This is the tub of an outdoor IP66 wall box for 1,000 V DC gear, 50,000 a year; its 200 x 300 mm door has a 5.5 mm wide foam bead centred 5.75 mm inside the outline, a 1 mm skirt at the edge, and a flange that stops 0.5 mm short of the joint plane. Measured from that plane and the box's centre, a device grid screws on at 157 x 257 mm with its seat 106.5 mm back, propped also at 157 x 100, and four brackets screw to the back at 125 mm, on 100 x 248, each with two 4.5 x 2 mm pegs 8 mm above and below its screw. Two latches on one long side and two hinges on the other, 92 mm either side of centre, slide onto 7 mm T-rails and pull forward with up to 150 N; installers drill the lower end, and a 6 mm padlock shackle locks the door.

Nothing may pierce the room, so every screw hole is a blind pilot, 15 mm deep, and the rails and snap notches sit outside the seal. Flame-retardant, UV-stabilised ABS insulates and drills cleanly. One straight-pull injection mould forms it, with 3.5 mm walls and 1.25 degrees of draft.

The rim band is 9 mm deep and hollow behind a 3 mm front, which gives the fittings a shoulder to pull on without a thick section. On that front stands a 1.4 mm rib with a rounded tip, 2.4 mm high, which presses into the foam. Outside it a 2.2 mm weather lip reaches behind the door's skirt. The lip's flank leans 12 degrees, so the swinging door clears it and centres itself. Bosses 15 mm high carry the grid, and small pads inside keep the wall thick behind the peg holes. The padlock tab is 4.5 mm thick with a 7 x 8.5 mm eye.

The model, in build123d:

```python
"""Base."""

from math import radians, tan
from build123d import *

LENGTH = 300
WIDTH = 200
BASE_DEPTH = 125
CORNER, RIM_DEPTH, JOINT_GAP, EDGE = 10, 9, 0.5, 0.6
DRAFT = 0.6
BASE_DRAFT = 1.25
BAND_INSET, BAND_STEP, BAND_REACH, BAND_CORNER, BACK_EDGE = 3.8, 0.8, 31.5, 4.5, 2
PANEL_INSET = BAND_INSET + BAND_STEP
TAB_ROOT, TAB_TIP, TAB_REACH, TAB_THICK, TAB_CORNER = 25, 21, 10.5, 4.5, 2.5
EYE_LENGTH, EYE_WIDTH = 8.5, 7
SHELL_WALL = 3.5
WALL = 3
LIP = 2
BASE_ROOM_CORNER = 1.5
ROOM_EDGE = 1.2
GROOVE_WIDTH = 5.5
SQUEEZE = 2.4
RIB_WIDTH = 1.4
SEAL_EDGE = 0.6
SKIRT, LAP_HEIGHT, LAP_ANGLE = 1, 2.2, 12  # the cover's skirt laps over a weather lip on the rim, which breaks a jet before the seal
FITTING_Z = 92
PLAY = 0.2
RAIL_STEM, RAIL_HEAD, RAIL_PITCH, RAIL_FILLET, RAIL_LEAD = 3, 7, 27, 0.4, 0.5  # T-rails
RAIL_ROOT = -8
RAIL_UNDER = -2.5
RAIL_TOP = -0.5
BASE_RAIL = 17
SLOT_DRAFT = 1.2
BARB_BACK = 1.8
BARB = 0.8
BARB_HOOK = 15
NOTCH_WIDTH = 12
PILOT = 3.4
BOSS = 8.5
BOSS_HEIGHT = 15
GRID_WIDTH = 170
GRID_LENGTH = 270
GRID_CORNER = 6.5
GRID_SCREWS = (GRID_WIDTH - 2 * GRID_CORNER, GRID_LENGTH - 2 * GRID_CORNER)
GRID_RESTS, BRACKET_SCREWS = (GRID_SCREWS[0], 100), (100, 248)
FLOOR = BASE_DEPTH - SHELL_WALL
PEG, PEG_HEIGHT, PEG_PITCH, PAD_SLOPE = 4.5, 2, 16, 30  # two pegs key each bracket to the back, turned in or out
LATCHES = [Pos(0, -WIDTH / 2, z) * Rot(180, 0, 0) for z in (FITTING_Z, -FITTING_Z)]
HINGES = [Pos(0, WIDTH / 2, z) for z in (FITTING_Z, -FITTING_Z)]
LEAF_RAILS = [Pos(0, 0, z) for z in (RAIL_PITCH / 2, -RAIL_PITCH / 2)]
HINGE_RAILS = [hinge * side for hinge in HINGES for side in LEAF_RAILS]


def tub(inset, start, end, taper=DRAFT, corner=None, edge=0):
    """The outline of the rim, drawn in by inset and narrowing from x = start to x = end."""
    with BuildPart() as block:
        with BuildSketch(Plane.YZ.offset(start)):
            Rectangle(WIDTH - 2 * inset, LENGTH - 2 * inset)
        extrude(amount=end - start)
        draft(faces().filter_by(Plane.YZ, reverse=True), Plane((start, 0, 0), z_dir=(end - start, 0, 0)), taper)
        fillet(edges().group_by(Axis.X)[1], corner or CORNER - inset)
        if edge:
            fillet(faces().sort_by(Axis.X)[-1 if end > start else 0].edges(), edge)
    return block.part


def seal_ring(width, start, end):
    """A drafted ring on the line of the seal, rounded at x = end."""
    line = WALL + GROOVE_WIDTH / 2
    with BuildPart() as ring:
        add(tub(line - width / 2, start, end))
        add(tub(line + width / 2, start, end, -DRAFT), mode=Mode.SUBTRACT)
        fillet(faces().sort_by(Axis.X)[-1 if end > start else 0].edges(), SEAL_EDGE)
    return ring.part


def lap_ring(outer, inner, start, end):
    """A ring of the lap joint between two insets; its outer flank leans, so that the door swings clear and centres itself."""
    with BuildPart() as ring:
        add(tub(outer, start, end, LAP_ANGLE, edge=EDGE / 2))
        add(tub(inner, start, end, -DRAFT), mode=Mode.SUBTRACT)
    return ring.part


def bar(section, width, knuckle=None, pull=None, edge=0):
    """A section and its knuckle (centre, radius) drawn out along z; its ends are drafted from the plane pull, or rounded by edge."""
    with BuildPart() as block:
        with BuildSketch():
            with BuildLine():
                FilletPolyline([c[:2] for c in section], radius=[c[2] for c in section], close=True)
            make_face()
            if knuckle:
                with Locations(knuckle[0]):
                    Circle(knuckle[1])
        extrude(amount=width / 2, both=True)
        ends = faces().filter_by(Plane.XY)
        if pull:
            draft(ends, pull, DRAFT)
        if edge:
            fillet(ends.edges(), edge)
    return block.part


def rail(length, play=0):
    """The T-rail that a leaf or anchor slides onto, with a lead-in; with play, the slot that takes it."""
    end = Plane.YZ.offset(length)
    with BuildPart() as tee:
        with BuildSketch(end):
            with Locations((RAIL_ROOT, 0)):
                Rectangle(RAIL_UNDER - RAIL_ROOT, RAIL_STEM + 2 * play, align=(Align.MIN, Align.CENTER))
            with Locations((RAIL_UNDER, 0)):
                Rectangle(RAIL_TOP - RAIL_UNDER + play, RAIL_HEAD + 2 * play, align=(Align.MIN, Align.CENTER))
        extrude(amount=JOINT_GAP - length)
        draft(faces().filter_by(Plane.YZ, reverse=True), end, DRAFT)
        if play:
            draft(faces().sort_by(Axis.Y).filter_by(lambda face: face.normal_at().Y < -0.9)[1:], end, SLOT_DRAFT)
        fillet(edges().sort_by_distance((length / 2, RAIL_UNDER, 0))[:2], RAIL_FILLET)
        if not play:
            chamfer(faces().sort_by(Axis.X)[-1].edges(), RAIL_LEAD)
    return tee.part


def rim_notch(depth=BARB + PLAY):
    """Takes a barb, and is undercut like it; it lies in the rim's front edge, outside the seal."""
    x, lean = BARB_BACK + PLAY, tan(radians(BARB_HOOK))
    return bar([(-1, -depth, 0), (x + depth * lean, -depth, 0), (x - lean, 1, 0), (-1, 1, 0)], NOTCH_WIDTH)


def padlock_tab(start):
    """A tab between the latches; its eye takes a 6 mm shackle."""
    with BuildPart() as tab:
        with BuildSketch(Plane.YZ.offset(start)):
            with Locations((-WIDTH / 2, 0)):
                Polygon((1, -TAB_ROOT / 2), (1, TAB_ROOT / 2), (-TAB_REACH, TAB_TIP / 2), (-TAB_REACH, -TAB_TIP / 2), align=None)
            fillet(vertices().group_by(Axis.X)[0], TAB_CORNER)
            with Locations((-WIDTH / 2 - EYE_WIDTH / 2, 0)):
                RectangleRounded(EYE_WIDTH, EYE_LENGTH, TAB_CORNER, mode=Mode.SUBTRACT)
        extrude(amount=TAB_THICK, taper=DRAFT)
        fillet(faces().sort_by(Axis.X)[-1].outer_wire().edges(), EDGE)
    return tab.part


def banded_tub(wall, corner, edge):
    """The tub, or the room inside its wall, with a raised band at each corner."""
    with BuildPart() as body:
        add(tub(BAND_INSET + wall, 0, BASE_DEPTH - wall, BASE_DRAFT, corner, edge))
        with BuildSketch(Plane.YZ):
            Rectangle(WIDTH, LENGTH - 2 * (BAND_REACH - wall))
            Rectangle(WIDTH - 2 * (BAND_REACH - wall), LENGTH)
        extrude(amount=BASE_DEPTH, taper=-DRAFT, mode=Mode.SUBTRACT)
        add(tub(PANEL_INSET + wall, 0, BASE_DEPTH - wall, BASE_DRAFT, corner, edge))
    return body.part


with BuildPart() as base:
    # Rim band
    add(tub(0, 0, RIM_DEPTH, edge=EDGE))
    add(tub(LIP, RIM_DEPTH, WALL), mode=Mode.SUBTRACT)
    add(banded_tub(0, BAND_CORNER, BACK_EDGE))
    add(padlock_tab(0))
    # Rails and notches under anchors and leaves
    with Locations(*LATCHES, *HINGE_RAILS):
        add(rail(BASE_RAIL))
    with Locations(*LATCHES, *HINGES):
        add(rim_notch(), mode=Mode.SUBTRACT)
    add(banded_tub(SHELL_WALL, BASE_ROOM_CORNER, ROOM_EDGE), mode=Mode.SUBTRACT)
    # Sealing rib with a round tip, and the weather lip outside it
    add(seal_ring(RIB_WIDTH, 0, -SQUEEZE))
    add(lap_ring(SKIRT + 2 * PLAY, WALL - PLAY, 0, -LAP_HEIGHT))
    # Blind bosses: those that hold or prop the grid open inward, the brackets' outward
    inside, back = Plane.YZ.offset(FLOOR - BOSS_HEIGHT).reverse(), Plane.YZ.offset(BASE_DEPTH)
    for spacing, mouth in ((GRID_SCREWS, inside), (GRID_RESTS, inside), (BRACKET_SCREWS, back)):
        with BuildSketch(Plane.YZ.offset(FLOOR)), GridLocations(*spacing, 2, 2):
            Circle(BOSS / 2)
        extrude(amount=-BOSS_HEIGHT, taper=DRAFT)
        fillet(edges(Select.LAST).group_by(Axis.X)[-1], ROOM_EDGE)
        with BuildSketch(mouth), GridLocations(*spacing, 2, 2):
            Circle(PILOT / 2)
        extrude(amount=-BOSS_HEIGHT, taper=DRAFT, mode=Mode.SUBTRACT)
    # Blind holes for the brackets' pegs, each with a pad inside that keeps the wall
    with BuildSketch(Plane.YZ.offset(FLOOR)), GridLocations(*BRACKET_SCREWS, 2, 2), GridLocations(0, PEG_PITCH, 1, 2):
        Circle(BOSS / 2)
    extrude(amount=-PEG_HEIGHT, taper=PAD_SLOPE)
    with BuildSketch(back), GridLocations(*BRACKET_SCREWS, 2, 2), GridLocations(0, PEG_PITCH, 1, 2):
        Circle((PEG + PLAY) / 2)
    extrude(amount=-PEG_HEIGHT - PLAY, taper=DRAFT, mode=Mode.SUBTRACT)

result = base.part
```
